In the breaker cabinet, each phase needs a conductor from the flexible link of the alternator to the upper terminal of the main breaker. It carries 1,204 A at 480 V, for days, in air of 40 °C and more. A set has three, 70 mm apart: 300 a year.

Datum is the middle of the breaker's terminal hole:

- The terminal has an M12 thread and an upright face 50 mm wide.
- An insulator 40 mm across, with an M8 thread, ends in the same plane, 52 mm higher.
- The link is 50 mm wide and lies level. Its underside is 112 mm up and its M12 bolt 100 mm behind the terminal's face.
- The cabinet's earthed back wall is 142 mm behind that face. Keep at least 8 mm from it and between phases.

A short circuit, 25 kA at its peak, pushes neighbours apart with roughly 0.45 kN.

Copper ETP bar of 50.8 × 12.7 mm carries the current at 1,204 / 645 = 1.9 A/mm². That is a high load for a bar that runs for days in warm air: a fifth above the usual 1.55 A/mm² (1,000 A per square inch). The bar gives off about 50 W a metre from 0.127 m² of surface; at 8 W/m²K it runs some 50 K above its air, so near 90 °C in air of 40 °C. Before the bar is released, the breaker's terminal must be measured at full load in the closed cabinet. If it passes the breaker maker's limit, the bar needs a larger section. At a pitch of 70 mm this width leaves 19 mm between phases.

One bend joins the upright terminal to the level link, with no bolted joint on the way to heat up. The bar is bent on the flat, with 22 mm inside radius. The upright leg stays straight over the whole seat of the insulator, and the level leg over the whole contact of the link.

The upright leg has a 13.5 mm hole for the terminal and a 9 mm hole, 52 mm above, for the insulator. The insulator keeps much of the short-circuit push off the breaker's terminal.

The level leg has a 13.5 mm hole and ends 18 mm short of the earthed wall.

Tin keeps the contact faces from tarnishing in salt air.

The model, in OpenSCAD:

```openscad
// Line bar, drawn in its place in the cabinet: y runs back from the inside of the
// front cover, z up from the ground under the set. The brief's datum, the middle of
// the terminal hole, lies at (0, 115, 1208).

$fn = 96;

BEND_RADIUS = 22;  // inside, as air bending leaves it
CLEAR_M8 = 9;
CLEAR_M12 = 13.5;
CABINET_Y = 890;
BAR_W = 50.8;
BAR_T = 12.7;
BAR_TOP = 1320;  // top of the level bars
BAR_FACE = 102.3;  // front of the upright ones, behind the cover
BRAID_Y = 675;
BREAKER_Z = 1010;
SUPPORT_Z = 1260;

hole = CABINET_Y - BRAID_Y;
z = BREAKER_Z + 198;

function arc(centre, r, start, end, steps = $fn / 4) =
    [for (i = [0:steps])
        let (a = start + (end - start) * i / steps)
        centre + r * [cos(a), sin(a)]];

// The side view of the bar, as (y, z).
module bar_section(bottom) {
    outer = BEND_RADIUS + BAR_T;
    centre = [BAR_FACE + outer, BAR_TOP - outer];
    polygon(concat(
        [[hole + 25, BAR_TOP]],
        arc(centre, outer, 90, 180),
        [[BAR_FACE, bottom], [BAR_FACE + BAR_T, bottom]],
        arc(centre, BEND_RADIUS, 180, 90),
        [[hole + 25, BAR_TOP - BAR_T]]
    ));
}

// A hole through all that lies within reach of the origin, along z.
module drill(diameter, reach = 15) {
    cylinder(d = diameter, h = 2 * reach, center = true);
}

module bent_bar(bottom) {
    difference() {
        rotate([90, 0, 90])
            linear_extrude(height = BAR_W, center = true)
                bar_section(bottom);
        translate([0, hole, BAR_TOP]) drill(CLEAR_M12);
    }
}

difference() {
    bent_bar(z - 20);
    translate([0, BAR_FACE, z]) rotate([90, 0, 0]) drill(CLEAR_M12);
    translate([0, BAR_FACE, SUPPORT_Z]) rotate([90, 0, 0]) drill(CLEAR_M8);
}
```
